This lug joins a lift cylinder's rod to the head of a dredging crawler. Two stand side by side at each rod, 26 mm apart, so we need 240 a year.

Work in side view from the auger's axis, y rearward, z up. The rod's 20 mm pin is at (112, 118). A 40 mm steel bar, which runs on into the lifting arm, passes at (138, 73). The head's skin is only 3 mm thick: a cylinder of radius 129 about the axis that turns at 50° above the horizontal into a flat roof, rising forward at 40°.

The cylinder, whose far pin is at (460, 333), pushes with 20 kN or pulls with 12 kN, shared by two lugs. Across the machine, there are 17 mm from the outer lug's inner face to a rubber track, which wanders by 4. Muddy water.

The outline has to follow a round skin and a flat roof and hold two bores, which is easy for a laser in 10 mm S235. Of the 17 mm to the track, the plate takes 10 and the track's play 4. That leaves 3, so I keep to one plain plate with nothing standing proud.

The skin is too thin to take 10 kN a lug. The force therefore goes from the pin to the bar, whose centres are only 52 apart, and the edge welded along the skin and roof just steadies the plate. Around the bar's 40.4 hole there is a boss of radius 30 for the weld.

The eye has a radius of 22 about the 20 bore, leaving 12 mm of metal. In a 6 kN pull the two sides see 6000 / (2 × 12 × 10) = 25 MPa. Between the bores 21 mm remains.

The rod acts almost square to the line between the two centres, so its push of 10 kN a lug also bends the plate. At the edge of the bar's hole, 31 mm from the pin, the plate is 55 wide and sees 10000 × 31 / (10 × 55² / 6) = 61 MPa, against a yield of 235. The weld round the bar has to hold the full 10000 × 52 = 520 N m as well as the push: with a 4 mm throat that is (520000 / 20 + 10000) / (126 × 4) = 71 MPa. On the outer lug this weld goes on the inner face, toward the rod: a fillet of that size stands 5.7 mm proud, and only 3 are free beside the track.

The part in build123d (millimetres):

```python
"""Rod lug."""

import math
from build123d import *

AUGER = Vector(150, 172)  # y and z of the auger's axis
TROUGH_R = 129
GUARD_LEAN = 40
CYLINDER_FRONT = Vector(262, 290)
LUG_T = 10
LUG_R = 22
CYLINDER_PIN = 20
LUG_BAR_D, LUG_BAR_BOSS, LUG_BAR_AT = 40, 30, (28, 156)  # angle and radius from the auger; it takes the rod's pull into the arm
WELD_GAP = 0.2
CUT = Mode.SUBTRACT


def way(degrees):
    return Vector(math.cos(math.radians(degrees)), math.sin(math.radians(degrees)))


def heading(v):
    return math.degrees(math.atan2(v.Y, v.X))


def tangent(point, centre, radius, hand):
    """Where a line from the point touches the circle; hand 1 or -1 chooses the side."""
    reach = Vector(point) - centre
    return centre + way(heading(reach) + hand * math.degrees(math.acos(radius / reach.length))) * radius


def holes(d, *points):
    with Locations(*points):
        Circle(d / 2, mode=CUT)


SLOPE = way(90 - GUARD_LEAN)  # square to the roof, away from the auger
INWARD = way(-GUARD_LEAN)
ROOF_TANGENT = AUGER + SLOPE * TROUGH_R


def on_trough(degrees, radius=TROUGH_R):
    return AUGER + way(degrees) * radius


LUG_BAR = on_trough(*LUG_BAR_AT)

a, b, span = ROOF_TANGENT - INWARD * 45, on_trough(8), LUG_BAR - CYLINDER_FRONT
flank = heading(span) + math.degrees(math.acos((LUG_R - LUG_BAR_BOSS) / span.length))
eye, boss = CYLINDER_FRONT + way(flank) * LUG_R, LUG_BAR + way(flank) * LUG_BAR_BOSS
with BuildPart() as plate:
    with BuildSketch():
        with BuildLine():
            Polyline(ROOF_TANGENT, a, tangent(a, CYLINDER_FRONT, LUG_R, -1))
            ThreePointArc(tangent(a, CYLINDER_FRONT, LUG_R, -1), CYLINDER_FRONT + way(60) * LUG_R, eye)
            Line(eye, boss)
            ThreePointArc(boss, LUG_BAR + way(0) * LUG_BAR_BOSS, tangent(b, LUG_BAR, LUG_BAR_BOSS, 1))
            Line(tangent(b, LUG_BAR, LUG_BAR_BOSS, 1), b)
            ThreePointArc(b, on_trough(35), ROOF_TANGENT)
        make_face()
        holes(CYLINDER_PIN, CYLINDER_FRONT)
        holes(LUG_BAR_D + 2 * WELD_GAP, LUG_BAR)
    extrude(amount=LUG_T)

result = plate.part
```
